In a trolling motor's lifting drive, a toothed belt 15 mm wide and 3.8 mm thick leaves a groove in the shaft, wraps a 59.3 mm pulley and returns to the groove. Two rollers on the belt's smooth back, one above and one below the pulley's centre line, must guide it. The pulley's axis is 75.7 mm from the line along which the belt's back runs on the shaft. The groove is 16 mm wide, and its edges stand 0.7 mm proud of the belt's back. Each roller turns on a fixed, hardened 6 mm pin, placed to suit, between washers 15.4 mm apart. Belt pull is 331 N in normal lifting and 700 N at peak, at 130 mm/s. A full lift is 1.2 m. Spray and salt get in, nobody will grease it, and the yearly need is 6,000.

No grease and salt water rule out a plain steel roller, and ball bearings would need seals. Acetal runs dry on a hardened pin, so the roller is its own bearing.

I make it 40 mm across, with the pins 20 mm behind the belt's line and 26 mm above and below the pulley's axis. The rollers then clear each other by 12 mm, and the belt wraps 243° of the pulley, about 26 teeth.

The belt bends 122° round each roller, so the pin carries 1.75 times the pull: 1.2 kN at peak. On 6 x 15 mm of bore that is 14 MPa, at a rubbing speed of only 0.02 m/s. Pressure times speed is then 0.27 MPa m/s, and 0.13 in normal lifting, where dry acetal bears about 0.1 without pause. But a full lift takes only 9 s: at a friction of 0.25 the peak pull makes 6 W, or 55 J, which would warm the 3.3 g of pin inside the roller by some 35 °C if none of it left. So the roller suits single lifts, not running without pause. The bore is 6.1 mm for free running, and a width of 15 mm leaves 0.2 mm to each washer, and 0.5 mm to each side of the groove, into which the rim dips. So plain a shape is turned from rod, with broken edges.

CAD program (build123d, mm):

```python
"""Idler."""

import math
from build123d import *

X = Vector(1, 0, 0)


def taper(depth, angle=1):
    return abs(depth) * math.tan(math.radians(angle))


PITCH = {3: 0.5, 4: 0.7, 5: 0.8, 6: 1, 8: 1.25, 10: 1.5, 12: 1.5, 16: 1.5}
LEAD_IN = 0.5
SEAL_LEAD_IN, SEAL_LEAD_ANGLE = 3, 20  # where an O-ring enters its bore
IDLER_D, IDLER_W = 40, 15


def cut(*tools):
    add(list(tools), mode=Mode.SUBTRACT)


def half_section(profile, axis=Axis.Z):
    """The face of a profile (radius, place along the axis)."""
    return Face(Wire.make_polygon([Vector(0, 0, r) + X * a if axis == Axis.X else Vector(r, 0, a) for r, a in profile]))


def turn(profile, axis=Axis.Z):
    revolve(half_section(profile, axis), axis)


def broken(profile, size=LEAD_IN):
    """A turned profile with its outer square corners chamfered; a corner with a third number takes that size."""
    spots = [Vector(p[0], p[1]) for p in profile]
    hand = sum(a.cross(b).Z for a, b in zip(spots, spots[1:] + spots[:1]))
    out = []
    for k, here in enumerate(spots):
        a, b = here - spots[k - 1], spots[(k + 1) % len(spots)] - here
        c = profile[k][2] if len(profile[k]) > 2 else size
        square = here.X and c and abs(a.dot(b)) < 1e-6 and a.cross(b).Z * hand > 0 and min(a.length, b.length) > 2 * c
        out += [here - a.normalized() * c, here + b.normalized() * c] if square else [here]
    return [(round(p.X, 3), round(p.Y, 3)) for p in out]


def ring(inner, outer, a, b):
    return [(inner / 2, a), (outer / 2, a), (outer / 2, b), (inner / 2, b)]


def core_d(d):
    return round(d - PITCH[d] + 0.01, 1)


def drilled_depth(hole):
    """How deep the drill's full diameter runs in a blind hole."""
    return hole.depth + {"blind tap": 3 * PITCH.get(hole.d, 1), "blind ream": 1.5}.get(hole.kind, 0)


def drill(holes):
    """Cuts machined holes. Threads are plain, at the major diameter; blind holes end in a 140 degree point."""
    tools = []
    for hole in holes:
        r, depth = hole.d / 2, hole.depth
        if hole.kind == "sink":
            wall = [(r, -1), (r, 0), (0, r)]
        elif hole.kind.startswith("blind"):
            core = {"blind tap": core_d(hole.d) / 2 if hole.d in PITCH else r, "blind ream": r - (0.1 if hole.d <= 13 else 0.25)}.get(hole.kind, r)
            deep = drilled_depth(hole)
            wall = [(r, -1), (r, depth), *([(core, depth), (core, deep)] if deep > depth else []), (0, deep + taper(core, 20))]
        elif hole.kind == "seat":
            wall = [(r + LEAD_IN, -1), (r + LEAD_IN, 0), (r, LEAD_IN), (r, depth), (0, depth)]
        elif hole.kind == "gland":
            mouth = r + taper(SEAL_LEAD_IN, SEAL_LEAD_ANGLE)
            wall = [(mouth, -1), (mouth, 0), (r, SEAL_LEAD_IN), (r, depth), (0, depth)]
        else:
            end = depth + (0 if hole.kind == "spot" else 0.6)
            wall = [(r, -2), (r, end), (0, end)]
        tools.append(Solid.revolve(half_section([(0, wall[0][1]), *wall]), 360, Axis.Z).moved(Plane(hole.at, z_dir=hole.way).location))
    cut(*tools)


IDLER = broken(ring(6.1, IDLER_D, -IDLER_W / 2, IDLER_W / 2))
profile = IDLER
holes = ()
axis = Axis.Z

with BuildPart() as piece:
    turn(profile, axis)
    if holes:
        drill(holes)

result = piece.part
```
